A robot's battery pack has to stay down when the van hits a bump, yet come out at the depot without tools. Design the piece that holds it. Datum: robot's centre, front −y, heights from the floor, mm.

- Pack: 7 kg, x ±100, y −102 to 58, top at 152. Upward load 140 N.
- A foam pad, 172 × 112 × 6, centred at y = −40, is to be pressed to 4 mm on the pack.
- Leads rise from the pack at (±4, 46) and (30, 40), and stay connected until the piece is off.
- In front: a steel shelf, top at 74, with M4 threads at (±80, −120).
- Behind: a 2 mm steel wall, front face at y = 58.5, with slots 21 wide at x = ±72, from 153 to 158 high.
- The piece comes away toward the front.

Dry, indoors. 300 a year.

The rear can't be reached with the pack in place, so the guard hooks in there and is screwed only in front. It is one 2 mm galvanised sheet, laser-cut and folded to a Z: a foot on the shelf, a wall 0.5 mm ahead of the pack, and a plate on top.

The plate's underside is at 156, which presses the 6 mm foam to 4. Two tongues, 20 mm wide, reach through the rear slots and bear on their upper edges. The slots have 3 mm to spare below, so the guard can be tilted in and out.

The plate stops at y = 22. Only two arms, 36 mm wide, go on to the wall, and the leads rise in the 108 mm between them. Of the 140 N, about 75 N reaches the tongues. At the arms' roots that is 75 × 37.5 mm over 48 mm³, or 59 MPa.

The foot's two 4.5 mm holes suit M4 thumb screws.

The model, in CadQuery:

```python
"""Battery guard."""

import cadquery as cq

CLEAR = {3: 3.4, 4: 4.5, 5: 5.5, 6: 6.6}  # clearance holes


def both_sides(*bearings):
    return [side * a for a in bearings for side in (-1, 1)]


def pairs(*points):
    """Each point and its twin at -x."""
    return [(side * x, y) for x, y in points for side in (-1, 1)]


BASE_Z = 25
BASE_T = 5
BASE_TOP = BASE_Z + BASE_T
CASTOR_H = 70
BRIDGE_T = 4
BRIDGE_TOP = CASTOR_H + BRIDGE_T
SHEET_T = 2
FOAM_GAP = 4
BATTERY, BATTERY_Y, BATTERY_PLAY = (200, 160, 120), -22, 0.5
BATTERY_Z = BASE_TOP + SHEET_T
BATTERY_TOP = BATTERY_Z + BATTERY[2]
GUARD_TOE = -127
GUARD_BACK = 22
GUARD_TOP = BATTERY_TOP + FOAM_GAP + SHEET_T
GUARD_ARM_X = 72
GUARD_ARM_W = 36
TONGUE = (20, 7)
SHELF_POSTS = pairs((80, 120), (30, 181))

TRAY_FRONT, TRAY_BACK = (BATTERY_Y + y for y in both_sides((BATTERY[1] + SHEET_T) / 2 + BATTERY_PLAY))
TRAY_TOP = GUARD_TOP + 8
GUARD_HOOK = TRAY_BACK - SHEET_T / 2 - BATTERY_PLAY
GUARD_MOUNTS = [(x, -y) for x, y in SHELF_POSTS[:2]]  # the M4 threads in the shelf in front

inner, outer = (GUARD_ARM_X + x for x in both_sides(GUARD_ARM_W / 2))
tip = GUARD_HOOK + TONGUE[1]

# The bent sheet, at full width
wall_front, wall_back = (TRAY_FRONT + y for y in both_sides(SHEET_T / 2))
sheet = (
    cq.Workplane("YZ")
    .polyline([
        (GUARD_TOE, BRIDGE_TOP),
        (wall_back, BRIDGE_TOP),
        (wall_back, GUARD_TOP - SHEET_T),
        (tip, GUARD_TOP - SHEET_T),
        (tip, GUARD_TOP),
        (wall_front, GUARD_TOP),
        (wall_front, BRIDGE_TOP + SHEET_T),
        (GUARD_TOE, BRIDGE_TOP + SHEET_T),
    ])
    .close()
    .extrude(outer, both=True)
)

# Inside, each bend has a radius of one thickness
for y, z, radius in [
    (wall_front, BRIDGE_TOP + SHEET_T, SHEET_T),
    (wall_back, BRIDGE_TOP, 2 * SHEET_T),
    (wall_back, GUARD_TOP - SHEET_T, SHEET_T),
    (wall_front, GUARD_TOP, 2 * SHEET_T),
]:
    sheet = sheet.edges("|X").edges(cq.selectors.NearestToPointSelector((0, y, z))).fillet(radius)

# The outline from above: two arms, each with a tongue
half = [(outer, GUARD_TOE), (outer, GUARD_HOOK), (inner, GUARD_HOOK), (inner, GUARD_BACK)]
arms = (
    cq.Workplane("XY")
    .polyline(half + [(-x, y) for x, y in half[::-1]])
    .close()
    .extrude(TRAY_TOP)
    .edges("|Z").edges(">>Y[-2]").fillet(8)
    .edges("|Z").edges("<Y").fillet(3)
    .edges("|Z").edges(">Y").fillet(2)
)
tongues = (
    cq.Workplane("XY")
    .pushPoints(pairs((GUARD_ARM_X, GUARD_HOOK)))
    .rect(TONGUE[0], 2 * TONGUE[1])
    .extrude(TRAY_TOP)
    .edges("|Z").edges(">Y").fillet(3)
)
mounts = cq.Workplane("XY").pushPoints(GUARD_MOUNTS).circle(CLEAR[4] / 2).extrude(TRAY_TOP)

result = sheet.intersect(arms.union(tongues)).cut(mounts)
```
